- Needed: 288,000 a year, one on each end of every stator tooth in a servo motor.
- It guides the coil round the tooth's end, insulates it from the iron and, at the motor's rear end, carries a wiring board.
- Datum: the stack's end face; radii from the motor's axis, measured along the tooth's middle line, y across the tooth.
- Tooth: 8 wide from radius 29.6 to 41.5, then a 10 wide shoe down to the 55 bore. Holes: 1.2 at radius 28.8, 1.6 at 42.6.
- Slot insulation stands 3 past the stack beside the tooth.
- Coil: 52 turns in six layers, wire 0.96 to 0.99 overall. Its ends rise at radius 42.1, y = 4.7 and -9.0, and must stay put for soldering.
- Board: underside at 15, 1.6 thick, with a 1.8 hole at radius 42.6.
- Neighbouring caps sit 30 degrees away. A ring, 3 high on the stack, lies round the caps: its inside has a flat 44.3 from the axis behind each cap, and is round, 90.4 across, between the flats.
- About 140 °C in service, potted in epoxy.

The part must insulate at 140 °C and fill thin walls, so it is moulded in PPS-GF40, parted on the face that lies on the stack.

Between two walls runs a half-round crown of 4 mm radius on a 3 mm base, level with the slot insulation. The wire bends over this and never meets an iron edge. The crown is cored from below to a 1.2 mm skin.

The outer wall is 2.2 thick and 21.4 wide, which covers all six layers yet clears the next cap. At 15 mm high it holds the board above the highest turn, and a 1.6 mm peg on top locates it. Two grooves 0.95 wide grip the enamelled ends right up to the board. The inner wall, 10 high, keeps turns out of the bore and is set back 0.15 from it.

Two pegs, 3 mm long and 0.05 oversize, press into the stack and hold the cap while winding.

CAD program (CadQuery, mm):

```python
"""End cap."""

import math
import cadquery as cq

LEAD_IN = 0.5
BORE_D = 55
TOOTH_W = 8
YOKE_X = 41.5
SHOE_X = 29.6
SHOE_ANGLE = 55
PEG_L = 3
PEG_FIT = 0.05
CAP_PEGS = ((42.6, 1.6), (28.8, 1.2))
LINER_T = 0.2
LINER_LAP = 3
CAP_SHOE_W = 12.8
CAP_TIP_W = 12
CAP_SET_BACK = 0.15
CAP_DRAFT = 0.6
CAP_SKIN, CAP_WALL, CAP_W, CAP_H, CAP_INNER_H, CAP_GROOVE = 1.2, 2.2, 21.4, 15, 10, 0.95
WIRE_PITCH = 1
COIL_LAYERS = (11, 11, 11, 10, 6, 3)  # 52 turns, each layer in the grooves of the last; 0.8 is left in a slot for the two coils to bow
LEAD_X = 42.1
BOARD_PEG_D = 1.6
BOARD_PEG_L = 2.8
FIRST_X, FIRST_Y = YOKE_X - LINER_T - WIRE_PITCH / 2, TOOTH_W / 2 + LINER_T + WIRE_PITCH / 2
LAYER_PITCH = WIRE_PITCH * math.sqrt(3) / 2
CAP_WALL_X = YOKE_X + CAP_WALL / 2


def tan(degrees):
    return math.tan(math.radians(degrees))


def both_sides(points):
    """An outline from its half at y > 0."""
    return [*[(x, -y) for x, y in points], *reversed(points)]


def turned(points):
    """A solid of revolution about z through (radius, z)."""
    return cq.Workplane("XZ").polyline(points).close().revolve(360, (0, 0, 0), (0, 1, 0))


def shoe_flank(width, tip):
    """From inside the bore, round the shoe's corner, to the tooth."""
    return [(BORE_D / 2 - 1, tip / 2), (SHOE_X - (width - TOOTH_W) / 2 / tan(SHOE_ANGLE), width / 2), (SHOE_X, TOOTH_W / 2)]


def peg(d, length):
    """A peg with a pointed lead-in, up from z = 0, or down if its length is negative."""
    point = math.copysign(2 * LEAD_IN, length)
    return turned([(0, 0), (d / 2, 0), (d / 2, length - point), (0.3 * d, length), (0, length)])


def coil_places():
    """Where the wire passes through the two slots, in the order of winding, down at +y and up at -y: (x, y, layer)."""
    places = []
    for layer, turns in enumerate(COIL_LAYERS):
        steps = range(2 * turns)[::(-1) ** layer]
        places += [(FIRST_X - step * WIRE_PITCH / 2, (-1) ** k * (FIRST_Y + layer * LAYER_PITCH), layer) for k, step in enumerate(steps)]
    return places


def arch(x, radius, length):
    """A round-topped bar along x, standing on z = 0."""
    return (
        cq.Workplane("YZ", origin=(x, 0, 0))
        .moveTo(-radius, 0)
        .lineTo(-radius, LINER_LAP)
        .threePointArc((0, LINER_LAP + radius), (radius, LINER_LAP))
        .lineTo(radius, 0)
        .close()
        .extrude(length)
    )


COIL_START, COIL_FINISH = (LEAD_X, FIRST_Y), (LEAD_X, coil_places()[-1][1])

crown = TOOTH_W / 2

# inner wall, over the shoe
outline = both_sides(shoe_flank(CAP_SHOE_W, CAP_TIP_W))
shoe = cq.Sketch().polygon([*outline, outline[0]]).circle(BORE_D / 2 + CAP_SET_BACK, mode="s").clean()
part = cq.Workplane("XY").placeSketch(shoe).extrude(CAP_INNER_H, taper=CAP_DRAFT)

# outer wall: it carries the board on a peg, and its two grooves grip the coil's enamelled ends right up to the board
wall = cq.Workplane("XY").center(CAP_WALL_X, 0).rect(CAP_WALL, CAP_W).extrude(CAP_H, taper=CAP_DRAFT)
grooves = (
    cq.Workplane("XY", origin=(0, 0, LINER_LAP))
    .pushPoints([(YOKE_X, COIL_START[1]), (YOKE_X, COIL_FINISH[1])])
    .slot2D(2 * (LEAD_X - YOKE_X) + CAP_GROOVE, CAP_GROOVE)
    .extrude(CAP_H)
)
part = part.union(wall.cut(grooves))
part = part.union(peg(BOARD_PEG_D, BOARD_PEG_L).translate((CAP_WALL_X, 0, CAP_H)))

# the crown that the wire turns over, cored from below
part = part.union(arch(SHOE_X - 0.5, crown, YOKE_X - SHOE_X + 0.8))
room = arch(SHOE_X, crown - CAP_SKIN, YOKE_X - SHOE_X)
core = (
    cq.Workplane("XY")
    .center((SHOE_X + YOKE_X) / 2, 0)
    .rect(YOKE_X - SHOE_X - 0.2, TOOTH_W)
    .extrude(crown + LINER_LAP, taper=2)
)
part = part.cut(room.intersect(core))

# two pegs, pressed into the stack
for x, d in CAP_PEGS:
    part = part.union(peg(d + PEG_FIT, -PEG_L).translate((x, 0, 0)))

result = part
```
